- Outer half of a serving robot's left arm: shoulder, sleeve and hand in one cover. It carries no food.
- Datum: the shoulder point, in the arm's own plane; x rearward, y up.
- Inside runs a 19 mm steel tube, from (0, 0) to an elbow at (−50, −221) and on to a wrist at (−282, −222).
- From there a steel bar reaches x = −364. Its top, at y = −199, supports a tray frame and must stay bare.
- Two plastic discs on the tube support the cover, one in the upper arm and one near the wrist.
- The inner half meets it in the arm's plane.
- Beside the hand stands a metal plate, 36 mm from that plane at x = −262 and 47 mm at x = −348.
- White, wiped daily, touched by guests. 200 a year.

As the steel inside does the work, this is only a skin, and an open half shell suits formed ABS. I split the arm in its own plane, so the half lifts straight off its mould. The sides lean 2.5 degrees at the seam to help it.

The wall is 2.5 mm. The shell is domed across its width and closed by rounded ends at shoulder and fingertips, which keeps it stiff between the two discs. It is bonded to them and to the inner half.

The arm stands 33 mm out from the plane at the shoulder and narrows to 21 mm at x = −215. The hand widens again to 36 mm, about 5 mm clear of the metal plate.

Over the palm I cut the shell away from x = −376 to −234, down to y = −212. The bar's top then stands 13 mm proud of the plastic, and the tray frame sits on steel alone.

The model, in build123d:

```python
"""Left outer arm shell."""

import functools
import math
from bisect import bisect
from itertools import accumulate
from build123d import *

ARM_WALL = 2.5
DRAFT = 2.5  # of formed halves, at their seam
TRAY_SCREW_X = 122
TRAY_SCREW_Y = (-296, -360)
CORE_Z = 953.4
SHOULDER = Vector(170, 0, 1174)
ELBOW = Vector(158, -50, CORE_Z)
PALM = Vector(TRAY_SCREW_X, sum(TRAY_SCREW_Y) / 2, CORE_Z)
ARM = [(-35, 8, 35, -8, 33, 32, 2), (-47, -50, 21, -65, 32, 31, 2), (-57, -118, 1, -131, 29.7, 29.7, 2), (-68, -179, -14, -191, 28, 27, 2), (-72, -192, -22, -227, 28, 27, 2),
       (-78, -200, -38, -251, 28, 27, 2), (-87, -204, -66, -260, 27, 27, 2), (-102, -205, -102, -259, 27, 27, 2), (-160, -202, -160, -251, 24, 24, 2),
       (-215, -200, -215, -242, 21, 21, 2), (-262, -202, -262, -241, 31, 28, 2.2), (-305, -203, -305, -240, 36, 35, 2.4), (-348, -204, -348, -237, 33, 33, 2.4)]
SHOULDER_DOME, FINGER_DOME = 39, 40
PALM_OPENING = (-376, -234, -212)  # from, to, and its floor, in the arm's plane; under the tray
BOSS_HOLE = 25


def even(rows, count, sizes=4):
    """Rows at even steps, on curves that pass through the given ones and never overshoot them."""
    steps = [math.dist(a[:sizes], b[:sizes]) for a, b in zip(rows, rows[1:])]
    rates = [[(v - u) / h for u, v in zip(a, b)] for a, b, h in zip(rows, rows[1:], steps)]
    slopes = [rates[0], *([2 * p * q / (p + q) if p * q > 0 else 0 for p, q in zip(a, b)] for a, b in zip(rates, rates[1:])), rates[-1]]
    out = []
    for i in range(count):
        s, k = i * sum(steps) / (count - 1), 0
        while k < len(steps) - 1 and s > steps[k]:
            s, k = s - steps[k], k + 1
        t, h = s / steps[k], steps[k]
        out.append([(1 + 2 * t) * (1 - t) ** 2 * a + t * (1 - t) ** 2 * h * p + t * t * (3 - 2 * t) * b + t * t * (t - 1) * h * q
                    for a, b, p, q in zip(rows[k], rows[k + 1], slopes[k], slopes[k + 1])])
    return out


def spaced(fine, count):
    """count + 1 points at even steps along a fine line of points."""
    run = [0, *accumulate(math.dist(a, b) for a, b in zip(fine, fine[1:]))]
    spots = [(min(bisect(run, s := run[-1] * k / count), len(run) - 1) - 1, s) for k in range(count + 1)]
    return [[a + (b - a) * (s - run[i]) / (run[i + 1] - run[i]) for a, b in zip(fine[i], fine[i + 1])] for i, s in spots]


def arch(a, b, rise, full=2, count=14):
    """Half a section, from a over rise to b, leaning in by the draft."""
    half, high, fine = (b - a).length / 2, rise.length, []
    for k in range(361):
        c, s = math.cos(k * math.pi / 360), math.sin(k * math.pi / 360)
        r = (abs(c) ** full + abs(s) ** full) ** (-1 / full)
        fine.append((-r * c * (half - math.tan(math.radians(DRAFT)) * high * r * s), high * r * s))
    return [(a + b) / 2 + (b - a) * (u / half / 2) + rise * (v / high) for u, v in spaced(fine, count)]


def inward(grid, wall, closed):
    """The sections moved into the body by a wall; the end sections stay flat."""
    if not wall:
        return grid
    last, n, out = len(grid) - 1, len(grid[0]), []
    for i, row in enumerate(grid):
        middle, moved = sum(row, Vector()) / n, []
        for j, p in enumerate(row):
            across = row[(j + 1) % n] - row[j - 1] if closed else row[min(j + 1, n - 1)] - row[max(j - 1, 0)]
            normal = across.cross(grid[min(i + 1, last)][j] - grid[max(i - 1, 0)][j]).normalized()
            moved.append(p + normal * math.copysign(1, normal.dot(middle - p)) * wall)
        if i in (0, last):
            axis = (row[n // 3] - row[0]).cross(row[2 * n // 3] - row[0]).normalized()
            level = sum(p.dot(axis) for p in moved) / n
            moved = [p + axis * (level - p.dot(axis)) for p in moved]
        out.append(moved)
    return out


def half_body(grid, up, wall=0, foot=0):
    """A smooth solid through arches that stand on a plane through the origin; foot carries its sides on below that plane."""
    wires = []
    for row in inward(grid, wall, False):
        rise = (row[len(row) // 2] - (row[0] + row[-1]) / 2).normalized()
        a, b = (p - rise * (p.dot(up) / rise.dot(up)) for p in (row[0], row[-1]))
        lean = (b - a).normalized() * math.tan(math.radians(DRAFT))
        step = (row[2] - row[1]).length
        curve = Edge.make_spline([a, *row[1:-1], b], [(lean + rise) * step, (lean - rise) * step], parameters=list(range(len(row))), scale=False)
        corners = [b, b + (lean - rise) * foot, a - (lean + rise) * foot, a] if foot else [b, a]
        wires.append(Wire([curve, *(Edge.make_line(p, q) for p, q in zip(corners, corners[1:]))]))
    return Solid.make_loft(wires)


DOME = (0.2, 0.4, 0.6, 0.75, 0.87, 0.95, 0.995)  # steps along a rounded end


@functools.cache
def arm_skin(side, wall=0, foot=0):
    """The outer (1) or inner (-1) half of the left arm, on the arm's plane."""
    def dome(row, towards, depth):
        a, b = Vector(*row[:2]), Vector(*row[2:4])
        mid, axis = (a + b) / 2, Vector((b - a).Y, -(b - a).X).normalized()
        axis *= math.copysign(depth, axis.dot(mid - Vector(*towards[:2])))
        ends = [(mid + axis * t, math.sqrt(1 - t * t)) for t in DOME]
        return [((c + (a - mid) * f).X, (c + (a - mid) * f).Y, (c + (b - mid) * f).X, (c + (b - mid) * f).Y, row[4] * f, row[5] * f, row[6]) for c, f in ends]

    rows = [*dome(ARM[0], ARM[1], SHOULDER_DOME)[::-1], *ARM, *dome(ARM[-1], ARM[-2], FINGER_DOME)]
    grid = [arch(Vector(*r[:2]), Vector(*r[2:4]), Vector(0, 0, r[4] if side > 0 else -r[5]), r[6], 10) for r in even(rows, 72, 5)]
    return half_body(grid, Vector(0, 0, side), wall, foot)


def hand(v, side):
    """A point or direction of the left side (1), or its mirror image on the right (-1)."""
    return Vector(side * v.X, v.Y, v.Z)


def arm_plane(side):
    """Through shoulder, elbow and palm, with z pointing outward."""
    out = (PALM - ELBOW).cross(ELBOW - SHOULDER).normalized()
    back = Vector(0, 1, 0) - out * out.Y
    return Plane(hand(SHOULDER, side), x_dir=hand(back, side) * side, z_dir=hand(out, side))


def rounded(corners):
    """A flat outline through corners (x, y, radius)."""
    with BuildSketch(mode=Mode.PRIVATE) as outline:
        with BuildLine():
            Polyline(*[c[:2] for c in corners], close=True)
        make_face()
        for x, y, r in corners:
            if r:
                fillet(outline.vertices().sort_by_distance((x, y, 0))[0], r)
    face = outline.face()
    return face if face.normal_at().Z > 0 else -face


def prism(outline, start, end, plane=Plane.XZ):
    """An outline drawn on a plane, from start to end along its normal."""
    return Solid.extrude(plane.offset(start) * outline, plane.z_dir * (end - start))


def bores(places, d, depth=12, above=6):
    return [place * Solid.make_cylinder(d / 2, depth + above, Plane.XY.offset(-depth)) for place in places]


def palm_opening():
    start, end, floor = PALM_OPENING
    return rounded([(start, floor, 6), (end, floor, 6), (end, floor + 25, 0), (start, floor + 25, 0)])


def shoulder_hole():
    """Along the core's shoulder leg, in the left arm's plane."""
    return arm_plane(1).location.inverse() * Plane(SHOULDER - Vector(30, 0, 0), z_dir=(-1, 0, 0)).location


@functools.cache
def make_left_arm_shell(half):
    """The outer (1) or inner (-1) half of an arm with its shoulder and hand."""
    with BuildPart() as shell:
        add(arm_skin(half))
        add(arm_skin(half, ARM_WALL, 1), mode=Mode.SUBTRACT)
        add(prism(palm_opening(), -50, 50, Plane.XY), mode=Mode.SUBTRACT)
        if half < 0:
            add(bores([shoulder_hole()], BOSS_HOLE), mode=Mode.SUBTRACT)
    return shell.part


result = make_left_arm_shell(1)
```
